The door of our machine's cabinet closes onto a sponge seal against card dust. Design the strip that carries this seal along the top and the bottom of the door opening: two a machine, 600 a year.

The opening is 421 mm wide, in a 1.2 mm steel sheet. Measure depth from the sheet's outer face. The shut door is flush with it and 18 mm deep; its rear rim is 1.2 mm thick and runs 2 mm inside the opening's edge. The seal is 12 mm wide and 6 mm thick, starts 1 mm inside the edge, and should be squeezed by 2 mm.

Upright strips carry the seal at both sides. Their seal faces are at the same depth, reach 14 mm into the opening, and end in 45 degree mitres, which start 0.7 mm inside its side edges. The strips stop 1 mm short of its top and bottom edges. Their webs stand 0.5 mm outside the opening's edges.

At the top, a switch bracket begins 18.7 mm inside the opening's edge, and frame tubes begin 30 mm deep.

The seal's face must lie 18 + 6 - 2 = 22 mm deep, while the strip can only be fixed to the back of the sheet, at 1.2 mm. A Z section joins the two with two folds.

It is 1.2 mm DC01, laser-cut with its mitres and folded. Its foot, 14.5 mm wide, lies behind the sheet, where it is spot welded and hidden from outside. It is powder coated with the body.

The web stands 0.5 mm outside the opening's edge, hidden behind the sheet and clear of the door. The ledge reaches 14 mm into the opening. Its flat part begins 0.7 mm from the edge, after the bend, so the seal, from 1 to 13 mm, lies wholly on flat metal.

The strip is 419 mm long, 1 mm short of the opening at each end, which keeps it off the upright strips' webs. The ledge's ends are cut at 45 degrees and meet the neighbours with about 0.4 mm between them, so the seal is carried round the corner.

The webs do not meet there. They stand 0.5 mm outside the edges but end 1 mm inside them, which leaves a slot 1.5 x 1.41 = 2.1 mm wide in each corner, from the sheet back to the ledges, 22 - 1.2 = 20.8 mm. Left open, these four slots let card dust get round the seal. So after coating, and once the seal is stuck on, each is filled from the front with polyurethane sealant, over its whole depth and up against the seal's outer corner, clear of the door's rim.

The part in OpenSCAD (millimetres):

```openscad
// Door sill.

$fn = 96;

SKIN = 1.2;    // sheet of the skin
BEND_R = 1.2;  // its inner bend radius
DOOR_W = 417;
DOOR_GAP = 2;
OPENING_W = DOOR_W + 2 * DOOR_GAP;
DOOR_D = 18;
SEAL_T = 6;
SEAL_SQUEEZE = 2;
REBATE_FOOT = 15;
REBATE_WEB = 0.5;
REBATE_LEDGE = 14;
Y_LEDGE = DOOR_D + SEAL_T - SEAL_SQUEEZE;
eps = 0.01;

half = OPENING_W / 2 - 1;  // the slots left at the corners are filled with sealant
root = REBATE_WEB - BEND_R;

// Points of a quarter arc about c, from angle a to angle b.
function bend(c, r, a, b) =
    let (n = $fn / 4)
    [for (i = [0 : n]) let (w = a + (b - a) * i / n) c + r * [cos(w), sin(w)]];

// Section of the bent sheet: ledge, web and foot.
module section() {
    upper = [root, Y_LEDGE - BEND_R];
    lower = [REBATE_WEB + SKIN + BEND_R, 2 * SKIN + BEND_R];
    polygon(concat(
        [[-REBATE_LEDGE, Y_LEDGE]],
        bend(upper, BEND_R, 90, 0),
        bend(lower, BEND_R + SKIN, 180, 270),
        [[REBATE_FOOT, SKIN], [REBATE_FOOT, 2 * SKIN]],
        bend(lower, BEND_R, 270, 180),
        bend(upper, BEND_R + SKIN, 0, 90),
        [[-REBATE_LEDGE, Y_LEDGE + SKIN]]
    ));
}

// Mitre at the +z end of the ledge.
module mitre() {
    rotate([90, 0, 0])
        linear_extrude(height = 4 * Y_LEDGE, center = true)
            polygon([
                [root + eps, half + eps],
                [-REBATE_LEDGE - eps, half + eps],
                [-REBATE_LEDGE - eps, half - REBATE_LEDGE - root - eps]
            ]);
}

difference() {
    linear_extrude(height = 2 * half, center = true)
        section();
    mitre();
    mirror([0, 0, 1]) mitre();
}
```
